- Holds 1 litre of pure acid or ammonia under a screw-on hand dispenser.
- Datum: the rim plane and the neck's axis.
- The cap ring has a GL45 thread, 45 x 4 mm, and needs thread from about 3 to 14 mm below the rim.
- A flat plastic flange, 42 mm across, seals on the rim.
- Valve and tubes hang through the neck and need 24 mm clear.
- The cap's skirt reaches 21 mm down, with an inside radius near 27 mm at its edge; the shoulder stays clear of it.
- The suction tube reaches at most 247 mm below the rim.
- The outlet is 135 mm from the axis and must overhang the bottle's side by 75 mm.
- The hand presses down with up to 100 N and tightens with 1.5 N m.
- 15 to 40 °C; 3,000 a year.

The contents decide the material: borosilicate glass resists these acids, except hydrofluoric acid, and lets the user see the level. Hydrofluoric acid dissolves the glass, so it must never go into this bottle, and the dispenser's instructions must say so. It is blown in a mould, which forms the thread too, and then annealed.

The outlet must overhang by 75 mm, so the radius can't exceed 60 mm. I take 50.5 mm. The side wall is 3 mm and the floor 4 mm. With the straight wall ending at 125 mm, a litre stands about 145 mm high, well inside the 225 mm total, so liquid stays out of the neck.

The neck bore is 30 mm, which leaves 3 mm a side around the 24 mm that the hanging parts need. The rim is a flat ring 5.5 mm wide for the flange to seal on. Below the thread the neck narrows to 42 mm, and a 3 mm radius leads into the shoulder, which is only 22 mm in radius level with the skirt's edge. The base corner is rounded to 7 mm outside and 5 mm inside, which keeps the wall even as the glass is blown.

CAD program (OpenSCAD, mm):

```openscad
// Bottle. z = 0 is the underside of the base; the rim, the brief's datum, is at z = BOTTLE_H.

$fn = 180;

BOTTLE_H = 225;
BOTTLE_FLOOR = 4;
NECK_THREAD = [211, 222];
BOTTLE_OUT = [[0, 0], [50.5, 0, 7], [50.5, 125], [25, 201, 44, 165], [21, 205, 3], [21, 209.5], [22.5, NECK_THREAD[0]],
              [22.5, NECK_THREAD[1]], [20.5, 223.5], [20.5, BOTTLE_H], [0, BOTTLE_H]];
BOTTLE_IN = [[0, BOTTLE_FLOOR], [47.5, BOTTLE_FLOOR, 5], [47.5, 125], [22.5, 199, 41, 164], [15, 207, 6],
             [15, BOTTLE_H + 1], [0, BOTTLE_H + 1]];
ARC_STEPS = 24;

function xy(p) = [p[0], p[1]];
function unit(v) = v / norm(v);

// Points of an arc about c that starts at p and turns by sweep degrees.
function arc(c, p, sweep) =
    let (r = norm(p - c), start = atan2(p[1] - c[1], p[0] - c[0]))
    [for (i = [0 : ARC_STEPS]) let (t = start + sweep * i / ARC_STEPS) c + r * [cos(t), sin(t)]];

// Corner p between straight lines from a and to b, rounded by radius.
function rounded(a, p, b, radius) =
    let (u = unit(a - p), v = unit(b - p), half = acos(u * v) / 2)
    arc(p + unit(u + v) * radius / sin(half), p + u * radius / tan(half),
        sign(cross(v, u)) * (180 - 2 * half));

// Arc from a through m to b, without its first point.
function through(a, m, b) =
    let (u = m - a, v = b - a,
         to_centre = [v[1] * (u * u) - u[1] * (v * v), u[0] * (v * v) - v[0] * (u * u)] / (2 * cross(u, v)),
         sweep = sign(cross(u, v)) * 2 * asin(norm(v) / 2 / norm(to_centre)),
         points = arc(a + to_centre, a, sweep))
    [for (i = [1 : ARC_STEPS]) i < ARC_STEPS ? points[i] : b];

// Draws (r, z) points; (r, z, R) rounds a corner, (r, z, rm, zm) ends an arc.
module section(profile) {
    n = len(profile);
    polygon([
        for (i = [0 : n - 1])
            let (p = profile[i], a = xy(profile[(i + n - 1) % n]), b = xy(profile[(i + 1) % n]))
            each len(p) == 3 ? rounded(a, xy(p), b, p[2])
               : len(p) == 4 ? through(a, [p[2], p[3]], xy(p))
               : [p]
    ]);
}

rotate_extrude()
    difference() {
        section(BOTTLE_OUT);
        section(BOTTLE_IN);
    }
```
